Design the hollow shaft that takes a robot's forearm-roll drive from a belt pulley to its reducer. It turns at up to 3,000 rpm with 26 N m at peak. Distances run from the rear end of the pulley hub's spline.

The pulley hub has an internal spline, module 1.5 with 28 involute teeth of 20 degrees pressure angle, 39 mm across their tips, from 0 to 42 mm. It ends in a funnel, 48 mm across at the hub's front face, at 47.8. The reducer's sleeve has the same spline from 743 to 774.5, where a shoulder closes it down to 36 mm. Its mouth, from 709, is 46 mm in bore.

Another shaft, 32 mm across, turns inside ours at its own speed. The wrist is pushed on as a unit, so our shaft must find the pulley hub unseen; a hand can turn the pulley through an open motor seat. Nothing else locates it endwise. We need 1,000 a year.

Between a 32 mm shaft and a 46 mm mouth there is room for a tube of 45 outside and 35 inside, with 1.5 mm round the inner shaft. Drawn 42CrMo4 tube comes with that bore, so nobody has to drill 773 mm.

Both splines are hobbed into the full 45 mm, with a relief behind each for the hob. The wall there is only 1.6 mm, but 26 N m gives about 8 MPa of shear. The tube would whirl at some 12,000 rpm, four times its speed.

For the blind end, a plain 38 mm nose enters the hub first and centres the tube. The teeth behind it are tapered in height by a cone. That cannot turn the hub, so a hand turns the pulley, by up to 13 degrees, until they drop into their gaps. As drawn, the shoulder behind the first relief stands 2.6 mm off its seat in the hub's funnel, and the far end 1.5 mm short of the sleeve's shoulder. So the tube floats by 4.1 mm in all but cannot wander, and at least 22 mm of teeth stay engaged in the hub and 27 mm in the sleeve.

The model, in build123d:

```python
"""A4 tube, for the forearm's roll. The rear end of the pulley hub's spline, the brief's zero, lies at z = 70; z runs toward the reducer."""

import math
from typing import NamedTuple
from build123d import *

Z = Vector(0, 0, 1)
PITCH = {3: 0.5, 4: 0.7, 5: 0.8, 6: 1, 8: 1.25, 10: 1.5, 12: 1.75, 16: 2, 24: 3}


def polar(radius, angle, about=(0, 0)):
    return about[0] + radius * math.cos(math.radians(angle)), about[1] + radius * math.sin(math.radians(angle))


class Holes(NamedTuple):
    """Drilled holes under a face; with a thread depth, d is the thread's size."""
    face: Plane
    at: list
    d: float
    depth: float
    thread: float = 0
    reamed: bool = False
    point: float = 0  # the length of the drill's point, where it is drawn
    fine: float = 0  # the pitch of a fine thread

    @property
    def pitch(self):
        return self.fine or PITCH[self.d]


class Turned(NamedTuple):
    """A round piece along Z: steps (diameter, z where it ends) or cones (diameter, diameter, z)."""
    outside: list
    inside: list = []
    start: float = 0
    edge: float = 0.5

    @property
    def end(self):
        return self.outside[-1][-1]


class Teeth(NamedTuple):
    module: float
    count: int
    backlash: float = 0.1

    @property
    def tip(self):
        return self.module * (self.count + 2)

    @property
    def relief(self):
        return self.module * (self.count - 2.5) - 0.1

    def pilot(self, start, long, point):
        """The steps of a shaft's end that finds its hub unseen: a plain nose, then teeth that a cone tapers in height."""
        nose = self.relief - 0.1
        return [(nose, start + long), (nose, self.tip, start + long + point)]

    @property
    def bore(self):
        """Of the hub, before its spline is broached."""
        return self.module * (self.count - 2) + 0.1


LEAD_IN = 0.6
SPLINE_17, SPLINE_30, SPLINE_45 = Teeth(0.8, 19), Teeth(0.5, 56), Teeth(1.5, 28)
A4_TUBE = Turned([*SPLINE_45.pilot(70, 6, 6), (45, 104), (SPLINE_45.relief, 118), (45, 799), (SPLINE_45.relief, 813), (45, 843)], [(35, 843)], 70)  # the outer of three shafts, one inside the other


def outline(points):
    """A face in XY through corners (x, y) or (x, y, radius)."""
    bends = []
    for before, here, after in zip(points[-1:] + points[:-1], points, points[1:] + points[:1]):
        corner = Vector(*here[:2])
        if len(here) == 2:
            bends.append([corner])
            continue
        a, b = ((Vector(*p[:2]) - corner).normalized() for p in (before, after))
        half = math.acos(a.dot(b)) / 2
        leg, rise = here[2] / math.tan(half), here[2] / math.sin(half) - here[2]
        bends.append([corner + a * leg, corner + (a + b).normalized() * rise, corner + b * leg])
    edges = []
    for bend, following in zip(bends, bends[1:] + bends[:1]):
        edges += [Edge.make_three_point_arc(*bend)] if len(bend) == 3 else []
        edges.append(Edge.make_line(bend[-1], following[0]))
    face = Face(Wire(edges))
    return face if face.normal_at().Z > 0 else -face


def oblong(w, h, r=0, x=0, y=0):
    return outline([(x + u * w / 2, y + v * h / 2, r)[:3 if r else 2] for u, v in ((-1, -1), (1, -1), (1, 1), (-1, 1))])


def disc(d, x=0, y=0):
    return Face(Wire.make_circle(d / 2, Plane((x, y, 0))))


def prism(sketch, z0, z1, face=Plane.XY, round0=0, round1=0, draft=0):
    """The sketch drawn from z0 to z1 above face, its two rims rounded."""
    start, rise = Pos(0, 0, z0) * sketch, Z * (z1 - z0)
    solid = Solid.extrude_taper(start, rise, draft) if draft else Solid.extrude(start, rise)
    for z, radius in ((z0, round0), (z1, round1)):
        if radius:
            solid = solid.fillet(radius, solid.edges().filter_by_position(Axis.Z, z - 0.01, z + 0.01))
    return face.location * solid


def rod(d, z0, z1, face=Plane.XY, at=(0, 0), round0=0, round1=0):
    return prism(disc(d, *at), z0, z1, face, round0, round1)


def spun(points, face=Plane.XY):
    """The section (radius, height) revolved about the normal of face."""
    return face.location * Solid.revolve(Plane.XZ * outline(points), 360, Axis.Z)


def cut(*tools):
    add(list(tools), mode=Mode.SUBTRACT)


def machine(*features):
    """Cuts holes and pockets into the part that is being built."""
    for f in features:
        if isinstance(f, Holes) and f.thread:
            core = (f.d - f.pitch) / 2
            tool = spun([(0, 0), (f.d / 2, 0), (f.d / 2, -f.thread), (core, -f.thread), (core, -f.depth), (0, -f.depth)])
        elif isinstance(f, Holes):
            tool = spun([(0, 0), (f.d / 2, 0), (f.d / 2, -f.depth), (0, -f.depth - f.point)]) if f.point else rod(f.d, -f.depth, 0)
        elif isinstance(f.size, tuple):
            tool = prism(oblong(*f.size), 0, f.high)
        elif f.island:
            tool = rod(f.size, 0, f.high) - rod(f.island, 0, f.high)
        elif f.fit:
            r = f.size / 2
            tool = spun([(0, 0), (r, 0), (r, f.high - LEAD_IN), (r + LEAD_IN, f.high), (0, f.high)])
        else:
            tool = rod(f.size, 0, f.high)
        cut(*(f.face.location * Pos(*at) * tool for at in f.at))


def flank(steps, start, edge, side):
    """The corners (radius, z) of a round piece's outside (side 1) or bore (side -1), its standing edges chamfered."""
    points, z0 = [], start
    for k, (*ds, z1) in enumerate(steps):
        r0, r1 = ds[0] / 2, ds[-1] / 2
        rise = side * (r0 - steps[k - 1][-2] / 2) if k else 9
        fall = side * (r1 - steps[k + 1][0] / 2) if k + 1 < len(steps) else 9
        points += [(r0 - side * edge, z0), (r0, z0 + edge)] if rise > 2.5 * edge and r0 == r1 else [(r0, z0)]
        points += [(r1, z1 - edge), (r1 - side * edge, z1)] if fall > 2.5 * edge and r0 == r1 else [(r1, z1)]
        z0 = z1
    return [p for p, q in zip(points, [None] + points) if p != q]


def half_section(t):
    bore = flank(t.inside, t.start, t.edge, -1) or [(0, t.start), (0, t.end)]
    return Plane.XZ * outline(flank(t.outside, t.start, t.edge, 1) + bore[::-1])


def half_tooth(teeth, radius, count=None):
    """Half the angle that a 20 degree involute tooth takes up at this radius."""
    count, pressure = count or teeth.count, math.radians(20)
    pitch_r = teeth.module * count / 2
    roll = math.acos(min(1, pitch_r * math.cos(pressure) / radius))
    return math.degrees((math.pi * teeth.module / 2 - teeth.backlash) / (2 * pitch_r) + math.tan(pressure) - pressure - math.tan(roll) + roll)


def toothed(teeth, root, tip, play=0):
    """The corners of a gear or spline, one tooth on +X; root and tip are in modules from the pitch circle."""
    radii = [teeth.module * (teeth.count / 2 + h) for h in (root, -0.5, 0.25, tip)]
    side = [(r, half_tooth(teeth, r) + math.degrees(play / r)) for r in radii]
    tooth = [(r, -a) for r, a in side] + side[::-1]
    return [polar(r, a + 360 * k / teeth.count) for k in range(teeth.count) for r, a in tooth]


def cut_teeth(teeth, z0, z1):
    cut(prism(pierced(disc(teeth.tip + 2), outline(toothed(teeth, -1.25, 1.05))), z0, z1))


def pierced(sketch, *holes):
    """The sketch less holes, each (diameter, places) or a sketch."""
    inner = [w for h in holes for w in ([disc(h[0], *at) for at in h[1]] if isinstance(h, tuple) else [h])]
    return Face(sketch.outer_wire(), [h.outer_wire() for h in inner])


def splines_of(sizes):
    """The teeth on each end of a shaft that has a relief for the hob: (teeth, from, to)."""
    found = []
    for k, (d, *_, z) in enumerate(sizes.outside):
        for teeth in (t for t in (SPLINE_17, SPLINE_30, SPLINE_45) if t.relief == d):
            found.append((teeth, sizes.start, sizes.outside[k - 1][1]) if k < 4 else (teeth, z, sizes.end))
    return found


def splined_shaft(sizes, *features):
    with BuildPart() as part:
        revolve(half_section(sizes), Axis.Z)
        for spline in splines_of(sizes):
            cut_teeth(*spline)
        machine(*features)
    return part.part


result = splined_shaft(A4_TUBE)
```
